A roller brush, 140 mm across and 1,140 mm long, washes solar panels, and this part covers it and carries everything on the brush head. Heights are from the glass, with the brush axis at 70 mm. End plates close it at 595 mm each side of the middle. Two ribs, 252.5 mm each side of the middle, hold the whole 8.3 kg head. Drive stands rest on a level top at 171 mm, with M5 screws 18 mm each side of the centre line, at 108 and 583 mm left of the middle. The motor's cradle is riveted to the same top, also 18 mm each side of the centre line, at 50 mm left and 90 mm right of the middle. A 3 mm doubler lies under the sheet there, and the cradle's rivets and the stand screws at 108 mm pass through it. Seven spray nozzles at 160 mm pitch sit on the outer side and four on the inner, at 160 and 400 mm each way; each reaches 19 mm inward. Wash water and sun; 300 a year.

This is a cover and a beam at once, so I fold it from one sheet of 5052, 1.2 mm thick and 1,190 mm long. Four bends give five flat facets. The folds stiffen the thin sheet along its length, and each flat gives ribs, nozzles and stands a true seat. A rolled curve would need shaped seats under all of them.

The top is 66 mm wide, enough for the stands. The two slopes lie about 95 mm from the brush axis, inside. That leaves 25 mm over the bristles, so the 19 mm nozzles clear them by 6 mm. The sides drop to 65 mm above the glass, and rows of rivet holes along them take rubber splash skirts.

All holes are laser cut in the flat: 4.1 mm for rivets, 10 mm for nozzles, 5.5 mm for the stand screws and 5.4 mm for four pressed-in M4 nuts. The piece is powder coated after folding.

The part in build123d (millimetres):

```python
"""Hood."""

import math
from build123d import *

THIN = 1.2
PLATE = 3
CLEAR = {3: 3.4, 4: 4.5, 5: 5.5, 6: 6.6, 8: 9}
CLINCH = {3: (4.2, 6.3, 1.5), 4: (5.4, 7.9, 2), 5: (6.4, 8.7, 2)}  # hole, body, height
RIVET_HOLE = 4.1
HOOD_X = 595
HOOD = [(-82, 65), (-88, 120), (-33, 171), (33, 171), (88, 120), (82, 65)]
HOOD_Z = HOOD[2][1]
FACETS = [math.dist(a, b) for a, b in zip(HOOD, HOOD[1:])]
END_RIVET_X = 583
FOOT_Y = 18
END_RIVETS = [(0, 10), (0, 34), (1, 14), (1, 48), (3, FACETS[3] - 48), (3, FACETS[3] - 14), (4, FACETS[4] - 34), (4, FACETS[4] - 10)]  # facet, distance along it
TOP_RIVET = (2, FACETS[2] / 2)
SKIRT_XS = [125 * k for k in range(-4, 5)]
SKIRT_END_X = 562
SKIRT_UP = 12
BLANK_XS, BLANK_UP = (-426, -378, 378, 426), 9
RIB_X = 252.5
SADDLE_RIVET_X = 13
SADDLE_RIVETS = [(1, 12), (1, 58), (3, FACETS[3] - 58), (3, FACETS[3] - 12)]
OUTER_ROW = (1, 20)
INNER_ROW = (3, FACETS[3] - 40)
OUTER_NOZZLES, INNER_NOZZLES = [160 * k for k in range(-3, 4)], [-400, -160, 160, 400]
MOTOR_BOX_X = 116
STAND_T = 20
MOTOR_X = STAND_T - MOTOR_BOX_X  # face of the brush gearmotor
CRADLE_RIVETS = [(x, y) for x in (-50, 90) for y in (-18, 18)]


def at(origin, z_dir=(0, 0, 1), x_dir=None):
    """A place whose z axis points along z_dir."""
    x_dir = x_dir or ((0, z_dir[0], 0) if abs(z_dir[0]) == 1 else (1, 0, 0))
    return Plane(origin, x_dir=x_dir, z_dir=z_dir).location


def facet(k, along, x=0, up=0):
    """A place on facet k of the hood, its z axis outward."""
    a, b = Vector(x, *HOOD[k]), Vector(x, *HOOD[k + 1])
    way = (b - a).normalized()
    return at(a + way * along, (0, -way.Z, way.Y), (1, 0, 0)) * Pos(0, 0, up)


def outline(points, plane=Plane.XY):
    """A closed polygon as a sketch that faces along the plane's normal."""
    area = sum(a[0] * b[1] - a[1] * b[0] for a, b in zip(points, [*points[1:], points[0]]))
    with BuildSketch(plane) as sketch:
        Polygon(*(points if area > 0 else points[::-1]), align=None)
    return sketch.sketch


def beside(points, distance):
    """An open polyline moved to its right."""
    line = [Vector(p) for p in points]
    normals = [(b - a).normalized().cross(Vector(0, 0, 1)) for a, b in zip(line, line[1:])]
    moved = [p + (m + n) * (distance / (1 + m.dot(n))) for p, m, n in zip(line, [normals[0], *normals], [*normals, normals[-1]])]
    return [(p.X, p.Y) for p in moved]


def folded(points, t, plane=Plane.YZ, radius=None):
    """The section of a folded strip: the sheet lies to the right of the line through points."""
    other, radius = beside(points, t), radius or t
    with BuildSketch(plane) as sketch:
        add(outline([*points, *other[::-1]]))
        for k in range(1, len(points) - 1):
            turns_right = (Vector(points[k]) - Vector(points[k - 1])).cross(Vector(points[k + 1]) - Vector(points[k])).Z < 0
            for point, outer in ((points[k], turns_right), (other[k], not turns_right)):
                fillet(sketch.vertices().sort_by_distance((*point, 0))[0], radius + t if outer else radius)
    return sketch.sketch


def pierce(places, d, depth):
    """Holes square to a sheet, from each place both up and down to that depth."""
    with Locations(*places):
        Cylinder(d / 2, 2 * depth, mode=Mode.SUBTRACT)


SIDES = (-1, 1)
END_PLATE_RIVETS = [facet(k, along, s * END_RIVET_X) for s in SIDES for k, along in END_RIVETS] + [facet(*TOP_RIVET, END_RIVET_X)]
RIB_RIVETS = [facet(k, along, s * RIB_X + d * SADDLE_RIVET_X) for s in SIDES for d in SIDES for k, along in SADDLE_RIVETS]
SKIRT_HOLE_XS = [-SKIRT_END_X, *SKIRT_XS, SKIRT_END_X]
SKIRTS = [facet(0, SKIRT_UP), facet(4, FACETS[4] - SKIRT_UP) * Rot(0, 0, 180)]
SKIRT_RIVETS = [SKIRTS[0] * Pos(x, 0) for x in SKIRT_HOLE_XS] + [SKIRTS[1] * Pos(x, 0) for x in SKIRT_XS]
BLANKS = [facet(1, BLANK_UP, x) for x in BLANK_XS]
ROWS = ((OUTER_ROW, OUTER_NOZZLES), (INNER_ROW, INNER_NOZZLES))
NOZZLES = [facet(*row, x) for row, xs in ROWS for x in xs]
STAND_FOOT = HOOD_X - END_RIVET_X
STAND_FEET = [Pos(x, s * FOOT_Y, HOOD_Z) for x in (MOTOR_X - STAND_FOOT, -END_RIVET_X) for s in SIDES]

with BuildPart() as hood:
    extrude(folded(HOOD, THIN), amount=HOOD_X, both=True)
    pierce(END_PLATE_RIVETS + RIB_RIVETS + SKIRT_RIVETS + [Pos(x, y, HOOD_Z) for x, y in CRADLE_RIVETS], RIVET_HOLE, PLATE)
    pierce(STAND_FEET, CLEAR[5], PLATE)
    pierce(BLANKS, CLINCH[4][0], PLATE)
    pierce(NOZZLES, 10, PLATE)

result = hood.part
```
